A small wheel at the nose of a delivery robot helps it over door sills, and this part holds one end of the wheel's fixed axle; 600 are needed a year. The axle is 8 mm in diameter and 50 long, centred on the wheel, and lies 9 mm above a 4.76 mm steel base plate; the wheel's hub is 28 wide and turns in a slot 28.5 wide, beside which the plate has two tapped M5 holes, 22.25 from the wheel's middle plane and 13 to each side of the axle. A sill pushes the axle up, off the plate, with up to 350 N at each end, floors are mopped, and a bracket leaves 33 mm to each side of the wheel's middle plane.

The block must stop the axle from rising and from sliding out. I saw it from aluminium flat bar, 16 x 40 x 20, and drill it in a jig; it needs no milling.

The axle sits in a blind bore of 8.1, 11 deep. The inner face stands at the slot's edge, 14.25 from the middle, so the axle enters by 10.75 and two facing blocks trap it without clips. Pressure in the bore is 350 / (8 x 10.75) = 4 MPa. Behind the drill's point about 2.5 mm of metal remains.

Two 5.5 holes at 26 spacing let M5 screws through from above. They take the upward pull, one on each side of the bore, with 6 mm of metal between hole and bore. Above the bore 7 mm is left to carry the load across to them. The outer face ends 30.25 from the middle, inside the 33 allowed. A 0.5 chamfer at the bore's mouth guides the axle in.

The model, in build123d:

```python
"""Axle block. It stands on the base plate at z = 0, and its blind bore opens toward -x, where the wheel's middle plane lies at x = -22.25.
PLATE_TOP and CLIMBER_Z are heights over the floor."""

import math
from build123d import *

CLEAR = {2.5: 2.9, 3: 3.4, 4: 4.5, 5: 5.5, 6: 6.6, 8: 9}
LEAD = 0.5


def grid(xs, ys):
    return [(x, y) for x in xs for y in ys]


def both(a):
    return (-a, a)


PLATE_TOP = 37.5
CLIMBER = (80, 24, 28)
CLIMBER_CLEAR = 6.5
CLIMBER_Z = CLIMBER[0] / 2 + CLIMBER_CLEAR
AXLE_BLOCK = (16, 40, 20)
AXLE_BLOCK_HOLES = grid([0], both(13))
AXLE_BLOCK_BORE = (8.1, 11)
X = Vector(1, 0, 0)
LOW = (Align.CENTER, Align.CENTER, Align.MIN)
HIGH = (Align.CENTER, Align.CENTER, Align.MAX)


def turned(outline):
    """Half section of a turned piece."""
    with BuildSketch(Plane.XZ) as section:
        Polygon(*[(p[0] / 2, p[1]) for p in outline], align=None)
        for d, z, size in (p for p in outline if len(p) == 3):
            chamfer(section.vertices().sort_by_distance((d / 2, z, 0))[0], size)
    return section.sketch


def drilled(d, depth, thread=0, thread_depth=0):
    """A blind hole down from z = 0 that ends in the drill's point, with its thread."""
    mouth = [(thread, 0), (thread, -thread_depth), (d, -thread_depth)] if thread else [(d, 0)]
    with BuildPart() as hole:
        revolve(turned([(0, 0), *mouth, (d, -depth), (0, -depth - d / 2 / math.tan(math.radians(59)))]), Axis.Z)
    return hole.part


def holes(places, d, plane=Plane.XY, depth=None):
    """Round holes square to a plane: through all, or depth to each side of it."""
    with Locations(plane), Locations(*places):
        Hole(d / 2, depth)


with BuildPart() as block:
    Box(*AXLE_BLOCK, align=LOW)
    holes(AXLE_BLOCK_HOLES, CLEAR[5])
    with Locations(Plane((-AXLE_BLOCK[0] / 2, 0, CLIMBER_Z - PLATE_TOP), z_dir=-X)):
        add(drilled(*AXLE_BLOCK_BORE), mode=Mode.SUBTRACT)
        Cone(AXLE_BLOCK_BORE[0] / 2, AXLE_BLOCK_BORE[0] / 2 + LEAD, LEAD, align=HIGH, mode=Mode.SUBTRACT)

result = block.part
```
